Two of these hold a 42 kg battery down in a vehicle that rolls over joints in a concrete path.

- Battery: 260 mm from front to back and 220 mm high, its top edges rounded to 5 mm. It stands on a flat floor.
- Floor threads: M6, 154 mm ahead of the battery's middle and 154 mm behind it, in the plane of the strap.
- Load: a jolt of 1 g net upwards, 412 N over the pair. The straps also keep the battery from sliding forwards or back; other stops hold it sideways.
- A battery terminal begins 41 mm to one side of the strap's middle and must stay well clear.
- The battery has to come out with a hand tool.
- 40 a year.

One strip of 1.9 mm DC01, laser-cut and folded four times, goes over the battery and ends in two feet. A webbing strap would stretch and let the battery creep when the vehicle brakes.

The inside is 261 mm wide and 220 mm high. That leaves 0.5 mm at front and back, while the top lies on the case. The 2 mm inside bends clear the battery's 5 mm edges.

At 30 mm wide, the strip stays 26 mm from the terminal. Each leg carries 412 / 4 = 103 N. The foot bends between the leg and the screw head's edge, over 17 mm: 1,780 Nmm on 18 mm³ is about 99 MPa, under the steel's yield. The feet are 32 mm long, which puts the 6.6 mm holes far enough out for a key to pass beside the battery.

The part in OpenSCAD (millimetres):

```openscad
// Battery strap.

$fn = 96;
eps = 0.01;

CLEAR_6 = 6.6;  // clearance hole for an M6 screw
SKIN = 1.9;
BEND = 2;  // inside radius of a bend
BATTERY = [520, 260, 220];
STRAP_W = 30;
STRAP_FOOT = 32;

y = BATTERY[1] / 2 + 0.5;
top = BATTERY[2];
end = y + STRAP_FOOT;
screw_y = BATTERY[1] / 2 + STRAP_FOOT - 8;

// The battery and the ground it stands on, grown by so much, with rounded bends.
module under_strap(by) {
    crest = BEND + by;
    foot = BEND + SKIN - by;
    offset(r = crest) offset(delta = -crest)
        offset(r = -foot) offset(delta = foot)
            offset(delta = by) {
                translate([-y, -10]) square([2 * y, top + 10]);
                translate([-end - 10, -20]) square([2 * end + 20, 20]);
            }
}

// Section of the bent sheet.
module folded() {
    intersection() {
        difference() {
            under_strap(SKIN);
            under_strap(0);
        }
        translate([-end, -1]) square([2 * end, top + SKIN + 2]);
    }
}

module battery_strap() {
    difference() {
        rotate([90, 0, 90])
            linear_extrude(STRAP_W, center = true) folded();
        for (s = [-1, 1])
            translate([0, s * screw_y, -eps])
                cylinder(d = CLEAR_6, h = SKIN + 2 * eps);
    }
}

battery_strap();
```
